This part closes the rod end of an 80 mm hydraulic cylinder, guides its 50 mm rod and holds the seals. Two cylinders on each rock breaker use it, so 80 a year.

Measure from the cylinder head's front face. The head is 119 outside and has an M88x2 thread 28 deep. Behind it the bore is 82, and an oil port opens from 65 on.

Fit these seals: a wiper 50 x 58 in an ISO 6195 A housing, a rod U-ring 50 x 60 for a 10 mm groove, and an O-ring of 4 mm cord against the 82 bore.

Trapped oil can reach 250 bar, or 83 kN on the gland. At full stroke a stop tube, 63 outside, lands on its inner end with 80 kN. It must come out with a hand tool.

Ductile iron suits a part that is both screwed cap and bearing: it turns well, and the chromed rod can run on it directly. I turn it from bar.

It reaches 56 into the head and stays 9 short of the port. The innermost 36 mm is plain bore and guides the rod. Outward follow the U-ring and then the wiper, whose 55.5 mouth lets its lip stand out and scrape first.

The O-ring groove lies behind the thread, on an 81.9 diameter that fits the 82 bore, so the thread stays out of the oil. About 15 mm of full thread carries 83 kN. Spread over the thread's cylinder that is 83,000 / (π × 86 × 15) = 20 MPa.

A rim, 111 across and 8 thick, seats on the head's face and sets the depth. Two 6 mm holes in it take a pin spanner.

The model, in CadQuery:

```python
"""Gland small."""

import cadquery as cq

EDGE = 1
BORE, ROD, HEAD_OD = 80, 50, 119
GLAND_RIM, GLAND_L, GLAND_THREAD_L, ROD_PLAY = 8, 56, 22, 0.1
WIPER, U_RING, O_RING = (4, 5, 2), (5, 10, 18), (3.2, 5, 46)  # groove depth, width, and distance from the gland's front
WIPER_MOUTH = 5.5
PIN_D, PIN_DEPTH = 6, 4

rim, seal, thread, bore = HEAD_OD / 2 - 4, BORE / 2 + 1 - ROD_PLAY / 2, BORE / 2 + 4, ROD / 2

gland = (
    cq.Workplane("XZ")
    .polyline([
        (bore, -GLAND_L), (seal - EDGE, -GLAND_L), (seal, EDGE - GLAND_L), (seal, -GLAND_THREAD_L),
        (thread - 2, -GLAND_THREAD_L), (thread, 2 - GLAND_THREAD_L), (thread, -5), (thread - 1.5, -5),
        (thread - 1.5, 0), (rim, 0), (rim, GLAND_RIM - EDGE), (rim - EDGE, GLAND_RIM), (bore, GLAND_RIM),
    ])
    .close()
    .revolve(360, (0, 0, 0), (0, 1, 0))
)

for depth, width, back in (WIPER, U_RING):
    groove = cq.Workplane("XY", origin=(0, 0, GLAND_RIM - back)).circle(bore + depth).extrude(-width)
    gland = gland.cut(groove)

mouth = cq.Workplane("XY", origin=(0, 0, GLAND_RIM)).circle(bore + WIPER_MOUTH / 2).extrude(-WIPER[2])
gland = gland.cut(mouth)

depth, width, back = O_RING
groove = (
    cq.Workplane("XY", origin=(0, 0, GLAND_RIM - back))
    .circle(seal + 1)
    .circle(seal - depth)
    .extrude(-width)
)
gland = gland.cut(groove)

# For a pin spanner.
pin_hole = (
    cq.Workplane("XZ")
    .polyline([(0, 2), (PIN_D / 2, 2), (PIN_D / 2, -PIN_DEPTH), (0, -PIN_DEPTH - 0.3 * PIN_D)])
    .close()
    .revolve(360, (0, 0, 0), (0, 1, 0))
)
for x in (BORE / 2 + 2, -BORE / 2 - 2):
    gland = gland.cut(pin_hole.translate((x, 0, GLAND_RIM)))

result = gland
```
